A short fixed neck closes the gap between a robot's torso and its turning head. A shirt collar hides most of it, but visitors' fingers must not reach the gears inside. The collar stands on a steel plate; measure from the plate's top and the neck's axis, with y to the rear. Screws of 2.9 mm come up through the plate at (±14, -55) and (±22, 53). A 39 mm shaft turns in the middle. Round it a gear of 31 mm tip radius ends 18 mm up, and a motor shaft at (0, 40), with a pinion of 11 mm tip radius, ends 19 mm up. A cowl under the head sweeps round 26 mm above the plate, and the torso's neck opening is 131 mm across. The yearly number is 2,000, all for indoor use.

A guard of which little shows, made 2,000 times a year, suits black ABS, injection moulded with a 2.5 mm wall.

Its neighbours leave a narrow band of height. At 24 mm the collar stays 2 mm below the turning cowl, and its roof's underside, 21.5 mm up, clears the motor shaft by 2.5 mm. The 130 mm outside narrows slightly towards the top and leaves a gap of about 1 mm in the torso's opening. A 41 mm hole leaves 1 mm round the turning shaft, too little for a finger.

Four bosses run from the plate to the roof and take the screws from below, so no head shows. They are about 6 mm thick and stand outside the gear and pinion.

The side leans in by 0.5 mm towards the top and turns into the roof with a soft edge. The collar is open below, and everything inside it draws straight out of the mould.

The model, in CadQuery:

```python
"""Neck collar. The black neck, which also guards the pan gears. The plate's top lies at z = 486."""

import math
import cadquery as cq

WALL = 2.5  # moulded shells
SHEET = 2  # frame sheet, bent at a radius of one thickness
DRAFT = 0.6  # bosses, wells and ribs
PILOT = {2.2: 1.7, 2.9: 2.3, 3.5: 2.8, 4.2: 3.3}  # cored hole for each thread-forming screw
NECK_R = 65
SHOULDER_Z = 484
SHOULDER_TOP = SHOULDER_Z + SHEET
SLEEVE_HEAD = 39
COLLAR_TOP = 510
COLLAR_SCREWS = [(s * x, y) for s in (-1, 1) for x, y in ((14, -55), (22, 53))]


def screw_boss(screw, length):
    """A round boss that widens by its draft."""
    r = 2.1 * screw / 2
    return cq.Solid.makeCone(r, r + length * math.tan(math.radians(DRAFT)), length)


def pilot(screw, depth):
    """The cored hole of a boss, with a lead-in."""
    r = PILOT[screw] / 2
    return (
        cq.Workplane("XZ")
        .polyline([(0, -1), (r + 0.3, -1), (r + 0.3, 0), (r, 0.4), (r - 0.009 * depth, depth), (0, depth)])
        .close()
        .revolve(360, (0, 0, 0), (0, 1, 0))
        .val()
    )


def collar_body(inset, low):
    r, top, edge = NECK_R - inset, COLLAR_TOP - inset, 5 - inset
    return (
        cq.Workplane("XZ")
        .moveTo(0, low)
        .lineTo(r, low)
        .lineTo(r - 0.5, top - edge)
        .spline([(r - 0.5 - 0.3 * edge, top - 0.3 * edge), (r - 0.5 - edge, top)], includeCurrent=True)
        .lineTo(0, top)
        .close()
        .revolve(360, (0, 0, 0), (0, 1, 0))
    )


height = COLLAR_TOP - WALL - SHOULDER_TOP
boss = screw_boss(2.9, height + 1)
hole = pilot(2.9, height)
screws = cq.Workplane("XY", origin=(0, 0, SHOULDER_TOP)).pushPoints(COLLAR_SCREWS)
bore = cq.Workplane("XY", origin=(0, 0, SHOULDER_TOP - 1)).circle((SLEEVE_HEAD + 2) / 2).extrude(COLLAR_TOP - SHOULDER_TOP + 2)

result = (
    collar_body(0, SHOULDER_TOP)
    .cut(collar_body(WALL, SHOULDER_TOP - 1))
    .cut(bore)
    .union(screws.eachpoint(lambda loc: boss.moved(loc), True))
    .cut(screws.eachpoint(lambda loc: hole.moved(loc), True))
)
```
